- Front tray of a rack power unit. It carries outlets, boards and cord.
- Datum: cord end, centre line, front face; mm.
- Drops into a folded pan: inside 1172 × 59 × 42.9, bend radius 1.5. Pan screws, M3: both sides at x = 20 + 283.75n (n = 0 to 4), 12 deep; cord end at y = ±21.5, 30 deep.
- M20 gland in the cord end, 22.2 deep; 100 N cord pull.
- Banks start at x = 224, 658 and 950. From each start, C13 cups (24.6 × 31.8, two corners cut) at 0, 27, 54, 81, 116, 143, 170; C19 cup (28.8 × 36.8) at 199.5. Cups pass through. M3 screws at 13.5, 156.5, 184, y = ±20.5.
- Display panel 106 × 41 at x = 505; M3 at ±59, ±20.5.
- Board standoffs, 4.2: (51, ±12), (204, ±20.5). Earth studs M4: (22, 15), (597, 17).
- 5,000 a year, no dedicated tooling.

With 25 large openings and no dedicated tool, this is turret-press work: aluminium 5052, 1.5 mm, four bends, powder coat.

The tray is 0.35 mm a side smaller than the pan's inside, for two coats and the brake's scatter. The long sides are only 18 mm high, enough to carry the screws 12 mm down. The ends are 42.1 mm high and reach into the pan's bends, which stop the cover within about 0.3 mm of its place. The cord-end flange holds the gland in a 20.3 mm hole, and its two screws pass the pull to the pan.

A 1.5 mm sheet gives an M3 screw three turns. Drawn collars make the thread 2.8 mm long.

Openings clear the cups by about 0.3 mm. At 27 mm pitch that leaves bars 1.8 mm wide between C13s. They are weak alone and lean on the outlet mouldings behind. Front screws are countersunk flush.

CAD program (CadQuery, mm):

```python
"""Cover."""

import math

import cadquery as cq

LENGTH, WIDTH, DEPTH = 1175, 62, 44.4
SHEET, BEND_R = 1.5, 1.5
CORNER = 2  # notch between side wall and end flange
RELIEF = BEND_R + SHEET + 0.5
INSET = SHEET + 0.35  # from the outside of the pan to the cover's flanges, with room for two coats and the brake's scatter
COVER_H, COVER_END_H = 18, DEPTH - SHEET - 0.8  # the cover's ends reach down into the pan's bends, which seat it
SIDE_X = [20 + i * (LENGTH - 40) / 4 for i in range(5)]  # side screws
SIDE_Z, END_Y, END_Z = -12, (-21.5, 21.5), -30  # two more tie the cord end to the pan
M3, M3_CLEAR, SINK_D, COLLAR_H = 3, 3.4, 5.6, 1.3
STUD_D = 4
COVER_STUDS = [(22, 15), (597, 17)]
GLAND_HOLE = 20.3
NOSE = {"C13": (15.8, 23), "C19": (20, 28)}
NOSE_CUT, NOSE_R, MOAT = 4.7, {"C13": 2, "C19": 4}, 2.75
PITCH, MID_GAP = 27, 8
OUTLET_X = {"C13": [i * PITCH + MID_GAP * (i > 3) for i in range(7)], "C19": [7 * PITCH + MID_GAP + 2.5]}
BANK_X = [224, 658, 950]
WALL = 1.5
WINDOW = MOAT + WALL + 0.45  # from a boss to the edge of its window in the cover
SCREW_Y = 20.5
C19_X = OUTLET_X["C19"][0]
BANK_SCREWS = {kind: [(x, y) for x in xs for y in (-SCREW_Y, SCREW_Y)]
               for kind, xs in (("C13", (PITCH / 2, OUTLET_X["C13"][-1] - PITCH / 2)), ("C19", (C19_X - 15.5,)))}
PANEL_X, PANEL_L, PANEL_W, PANEL_R, PANEL_GAP = 505, 106, 41, 3, 0.3
PANEL_SPAN = PANEL_L + 12
PANEL_SCREWS = [(x * PANEL_SPAN / 2, y * SCREW_Y) for x in (-1, 1) for y in (-1, 1)]
METER_X = 125
STANDOFF_D = 4.2
STRIP_X = -74
POLE_PITCH = 12
METER_HOLES = [(x, side * y) for x, y in ((STRIP_X, POLE_PITCH), (79, 20.5)) for side in (-1, 1)]
STANDOFFS = [(METER_X + x, y) for x, y in METER_HOLES]


def channel(workplane, width, height):
    """Section of a folded channel that stands on its back."""
    r = BEND_R + SHEET
    return (
        workplane.moveTo(-width / 2, height)
        .vLineTo(r)
        .tangentArcPoint((r, -r))
        .hLineTo(width / 2 - r)
        .tangentArcPoint((r, r))
        .vLineTo(height)
        .hLine(-SHEET)
        .vLineTo(r)
        .tangentArcPoint((-BEND_R, -BEND_R))
        .hLineTo(r - width / 2)
        .tangentArcPoint((-BEND_R, BEND_R))
        .vLineTo(height)
        .close()
    )


def nose(kind, grow=0):
    """Outline of an outlet's boss, with the earth toward -x."""
    length, width = NOSE[kind]
    s = cq.Sketch().rect(length + 2 * grow, width + 2 * grow)
    if kind == "C13":
        s = s.vertices("<X").chamfer(NOSE_CUT + (2 - math.sqrt(2)) * grow).reset()
    return s.vertices().fillet(NOSE_R[kind] + grow).reset()


def outlets(kind, starts=(0,)):
    return [(start + x, 0) for start in starts for x in OUTLET_X[kind]]


FRONT_SCREWS = [(b + x, y) for b in BANK_X for kind in NOSE for x, y in BANK_SCREWS[kind]] + [(PANEL_X + x, y) for x, y in PANEL_SCREWS]
WALL_SCREWS = [cq.Location((x, side * WIDTH / 2, SIDE_Z), (-side * 90, 0, 0)) for side in (-1, 1) for x in SIDE_X]
WALL_SCREWS += [cq.Location((0, y, END_Z), (0, -90, 0)) for y in END_Y]


def tray(inset, side_h, end_h):
    """A sheet with its four edges folded up."""
    length, width = LENGTH - 2 * inset, WIDTH - 2 * inset
    sides = channel(cq.Workplane("YZ", origin=(inset + RELIEF, 0, 0)), width, side_h).extrude(length - 2 * RELIEF)
    ends = channel(cq.Workplane("XZ", origin=(LENGTH / 2, 0, 0)), length, end_h).extrude(width / 2 - RELIEF, both=True)
    # above the reliefs the walls run on to the corners
    above = cq.Workplane("XY", origin=(LENGTH / 2, 0, RELIEF))
    side_walls = above.rarray(1, width - SHEET, 1, 2).box(
        length - 2 * CORNER, SHEET, side_h - RELIEF, centered=(True, True, False))
    end_walls = above.rarray(length - SHEET, 1, 2, 1).box(
        SHEET, width - 2 * CORNER, end_h - RELIEF, centered=(True, True, False))
    return sides.union(ends).union(side_walls).union(end_walls)


cover = tray(INSET, COVER_H, COVER_END_H).rotate((0, 0, 0), (1, 0, 0), 180)
cover = cover.cut(cq.Workplane("YZ", origin=(INSET, 0, -DEPTH / 2)).circle(GLAND_HOLE / 2).extrude(SHEET))

# tapped collars
collar = cq.Workplane("XY", origin=(0, 0, -INSET)).circle((M3 + SHEET) / 2).extrude(-(SHEET + COLLAR_H))
tap = cq.Workplane("XY", origin=(0, 0, -INSET)).circle(M3 / 2).extrude(-(SHEET + COLLAR_H))
cover = cover.union(cq.Workplane("XY").pushPoints(WALL_SCREWS).eachpoint(collar.val()))
cover = cover.cut(cq.Workplane("XY").pushPoints(WALL_SCREWS).eachpoint(tap.val()))

for kind in NOSE:
    window = cq.Workplane("XY").placeSketch(nose(kind, WINDOW)).extrude(-SHEET)
    cover = cover.cut(cq.Workplane("XY").pushPoints(outlets(kind, BANK_X)).eachpoint(window.val()))

panel = (
    cq.Workplane("XY", origin=(PANEL_X, 0, 0))
    .rect(PANEL_L + 2 * PANEL_GAP, PANEL_W + 2 * PANEL_GAP)
    .extrude(-SHEET)
    .edges("|Z")
    .fillet(PANEL_R)
)
cover = (
    cover.cut(panel)
    .copyWorkplane(cq.Workplane("XY"))
    .pushPoints(STANDOFFS)
    .circle(STANDOFF_D / 2)
    .cutBlind(-SHEET)
    .pushPoints(COVER_STUDS)
    .circle(STUD_D / 2)
    .cutBlind(-SHEET)
    .pushPoints(FRONT_SCREWS)
    .cskHole(M3_CLEAR, SINK_D, 90, SHEET)
)

result = cover
```
